The wheeled base of a show robot has six sides, closed by panels. The front panel also carries the status lamps. Heights are from the floor, widths from the panel's middle.

- Frame: two level tubes, 25 mm square, at heights 45.5 and 145.5 mm. Each has pilot holes for 3.9 mm tapping screws 76 mm to both sides. Uprights stand between them from 55 mm outward.
- The deck's underside is at 158 mm. Its edge stands 3 mm out from the tubes and is 200 mm long here, with corners of 120° to panels like this one.
- Lamps: four blue and one red, 5 mm in diameter with a 5.8 mm rim, wired from behind and seen from in front.
- At least 30 mm must stay free above the floor.
- It hides wheels and wiring and takes light kicks. One a year.

A flat, dark panel with small round holes suits laser-cut black acrylic. It needs no paint, and 3 mm brings its face flush with the deck's edge.

The panel is 196.1 × 122.6 mm. The width is the 200 mm side less what the neighbouring panels need at the 120° corners, and 0.4 mm of play. Its lower edge is 35.2 mm above the floor.

Four 4.3 mm holes pass the 3.9 mm screws with some play, so that the acrylic isn't stressed when it warms. They lie at least 8 mm from the edge.

The five lamp holes are 5.1 mm, so each lamp goes in from behind up to its rim and is glued. They sit at heights of 78 to 118 mm and within 22 mm of the middle. That is the open field between tubes and uprights, where the wires can reach them.

The model, in build123d:

```python
"""Front skirt."""

import math
from build123d import *

FRAME_HOLE = 4.3
LONG, SHORT, DECK_Z, SKIRT_Z, SKIRT_T = 400, 200, 160, 35, 3
TUBE = 25
DECK_T = 2
FLOOR_Z = 33
RING_Z = (FLOOR_Z + TUBE / 2, DECK_Z - DECK_T - TUBE / 2)
SKIRT_SCREW_Y = {LONG: 84, SHORT: 76}
LAMPS = [(12, 118), (-12, 118), (22, 98), (-22, 98), (0, 78)]  # x, y: four blue, one red


def holes(spots, d, depth):
    with Locations(*spots):
        Hole(d / 2, depth)


def skirt(size):
    """A skirt panel, flat: x across, y is the height above the floor."""
    with BuildSketch() as sketch:
        with Locations((0, (SKIRT_Z + DECK_Z - DECK_T) / 2)):
            Rectangle(size - 2 * SKIRT_T * math.tan(math.radians(30)) - 0.4, DECK_Z - DECK_T - SKIRT_Z - 0.4)
        with Locations(*[(s * SKIRT_SCREW_Y[size], z) for s in (-1, 1) for z in RING_Z]):
            Circle(FRAME_HOLE / 2, mode=Mode.SUBTRACT)
    return sketch.sketch


with BuildPart() as panel:
    extrude(skirt(SHORT), SKIRT_T)
    holes(LAMPS, 5.1, SKIRT_T)

result = panel.part
```
